Leads with plugs already fitted pass through two curved openings in a wall inside a servo motor, and each opening must then be closed against brake dust at up to about 100 °C. Measured from the shaft axis, each opening is centred on radius 26.2 mm over a 16° arc with round ends, 9 mm wide, with a seat 11 mm wide and 3 mm deep on one side; either three 1.4 mm leads or four 1.2 mm leads go through, and they must stay outside radius 26.5 to clear the encoder's cover. That makes 1,200 pieces a year.

The plugs are on before the closure goes in, so it has to open sideways. A slit from the lead hole to the inner edge lets the leads in, and soft silicone closes up again behind them and stands the heat.

It is laser-cut from 3 mm sheet, which fills the depth of the seat; the slit is one kerf, 0.15 mm. At 11.3 mm wide it is squeezed by 0.3 mm in its seat and needs no glue.

The 3 mm hole fits both bundles: three 1.4 mm leads need a 3.0 mm circle and four 1.2 mm leads 2.9. I put it at radius 28.2, off the middle of the opening, so that its inner edge is at 26.7 and the leads clear the encoder.

The grommet alone doesn't keep the dust out: round leads leave about 2.5 mm² of the hole's 7.1 mm² open between them, with either bundle. So a dab of neutral-cure silicone sealant is worked in between the leads once the grommet is in its seat, and wiped off flush before the encoder goes on. It fills the gaps, stands the heat as the grommet does, and gives off no acetic acid inside the motor. To take the leads out again, one has to cut it away.

CAD program (build123d, mm):

```python
"""Web grommet."""

from build123d import *

WINDOW_R = 26.2
WINDOW_ANGLE = 16
GROMMET_W, GROMMET_T, GROMMET_GRIP = 11, 3, 0.3
GROMMET_HOLE_R, GROMMET_HOLE_D, GROMMET_SLIT = 28.2, 3, 0.15
CUT = Mode.SUBTRACT


def curved_slot(r, width, angle, middle=0):
    with BuildSketch(mode=Mode.PRIVATE) as slot:
        with BuildLine() as path:
            CenterArc((0, 0), r, middle - angle / 2, angle)
        SlotArc(path.line.edge(), width)
    return slot.sketch


def grommet_section():
    """It shuts a window of the web round the leads, which go in through its slit."""
    with BuildSketch(mode=Mode.PRIVATE) as section:
        add(curved_slot(WINDOW_R, GROMMET_W + GROMMET_GRIP, WINDOW_ANGLE))
        with Locations((GROMMET_HOLE_R, 0)):
            Circle(GROMMET_HOLE_D / 2, mode=CUT)  # silicone sealant fills the gaps between the leads
            Rectangle(GROMMET_W, GROMMET_SLIT, align=(Align.MAX, Align.CENTER), mode=CUT)
    return section.sketch


with BuildPart() as grommet:
    extrude(grommet_section(), GROMMET_T)

result = grommet.part
```
